A black ABS control knob is hard to read against its scale. It needs a bright insert that closes its front and shows where it points.

Sizes are from the knob's axis and its front rim:
- a round recess, 10.6 mm across and 2.8 mm deep;
- a slot from the recess over the rim and down the grip, ending 10.5 mm behind the rim. It is 1.2 mm wide at that end and slightly wider toward the front;
- the grip's surface, at a radius of 6.75 mm at the rim and 7.6 mm where the slot ends; the slot is about 1 mm deep there.

The insert goes in from the front, is cemented, and must not turn in the knob or catch a finger. It carries no load beyond a fingertip's push. Make 100,000 a year.

Red ABS stands out on black, and being the same plastic as the knob it can be joined with solvent cement. Cap and pointer are one moulding, so the pointer also keys the cap against turning.

The cap is a shallow cup 10.5 mm across, 0.05 mm smaller than the recess on the radius to leave room for cement. Its lower edge is bevelled by 0.3 mm to enter easily. Top and wall are 1.1 mm thick and the back is hollow, which avoids a sink mark on the visible face.

The pointer is a blade about 1 mm thick, 1.1 mm wide at the end of the slot and 1.3 mm at the front. It follows the taper of the grip and lies flush with it down to the end of the slot. With parallel sides 1.2 mm apart it would have no draft for the mould over its length of 10.8 mm, and would be exactly as wide as the slot's end, with no room for tolerance or cement. So it has 0.05 mm of room on each side there, and widens by about 0.5° a side toward the front. The slot widens by 0.6° a side, so the room remains up to the rim. The cap stands 0.3 mm proud of the rim, with its round edge radiused by the same amount so that it does not catch a finger. The pointer's front end stays square, so its feel is to be tested.

The model, in FreeCAD:

```python
"""Knob cap, in its place on the knob: z runs forward along the axis from the knob's rear edge, so the front rim is at z = KNOB_H."""

import FreeCAD as App
import Part
from FreeCAD import Vector

KNOB_H = 15
KNOB_WEB = 1.2
KNOB_SIDE = [(8.75, 0), (8.6, 2.5), (7.6, 4.5), (6.75, KNOB_H)]
KNOB_ROOM = [(7.3, 0), (7.1, 2), (6, 4.2), (5.5, 11)]
CAP_R, CAP_WALL, CAP_PROUD, POINTER_T = 5.3, 1.1, 0.3, 1
POINTER_END, POINTER_FRONT = 1.1, 1.3  # the blade's widths, with room in the slot and draft for the mould
CAP_SEAT = KNOB_ROOM[-1][1] + KNOB_WEB
CAP_PLAY = 0.05


def polygon_face(points):
    """A flat face bounded by straight lines through the points."""
    return Part.Face(Part.makePolygon(points + points[:1]))


def turned(profile):
    """A solid of revolution about z, from (radius, z) points."""
    face = polygon_face([Vector(x, 0, z) for x, z in profile])
    return face.revolve(Vector(0, 0, 0), Vector(0, 0, 1), 360)


def pointer():
    """The blade of the knob's cap: over the rim and down the grip."""
    (r0, z0), (r1, z1) = KNOB_SIDE[2:]
    lean, top = (r0 - r1) / (z1 - z0), KNOB_H + CAP_PROUD
    wedge = polygon_face([  # gives the blade's sides their draft
        Vector(-POINTER_END / 2, 0, z0),
        Vector(POINTER_END / 2, 0, z0),
        Vector(POINTER_FRONT / 2, 0, top),
        Vector(-POINTER_FRONT / 2, 0, top),
    ]).extrude(Vector(0, 2 * r0, 0))
    side = [
        (r0, z0),
        (r1 - lean * CAP_PROUD, top),
        (CAP_R - CAP_WALL / 2, top),
        (CAP_R - CAP_WALL / 2, CAP_SEAT),
        (r0 - POINTER_T - lean * (CAP_SEAT - z0), CAP_SEAT),
        (r0 - POINTER_T + 0.1, z0),
    ]
    blade = polygon_face([Vector(-POINTER_FRONT, y, z) for y, z in side])
    return blade.extrude(Vector(2 * POINTER_FRONT, 0, 0)).common(wedge)


top, r = KNOB_H + CAP_PROUD, CAP_R - CAP_PLAY
cap = turned([
    (0, top),
    (r, top),
    (r, CAP_SEAT + 0.3),
    (r - 0.3, CAP_SEAT),
    (r - CAP_WALL, CAP_SEAT),
    (r - CAP_WALL - 0.1, top - CAP_WALL),
    (0, top - CAP_WALL),
])
rim = [e for e in cap.Edges if e.BoundBox.ZMin > top - 0.01]
cap = cap.makeFillet(CAP_PROUD, rim)
cap = cap.fuse(pointer()).removeSplitter()

result = cap
Part.show(result)
```
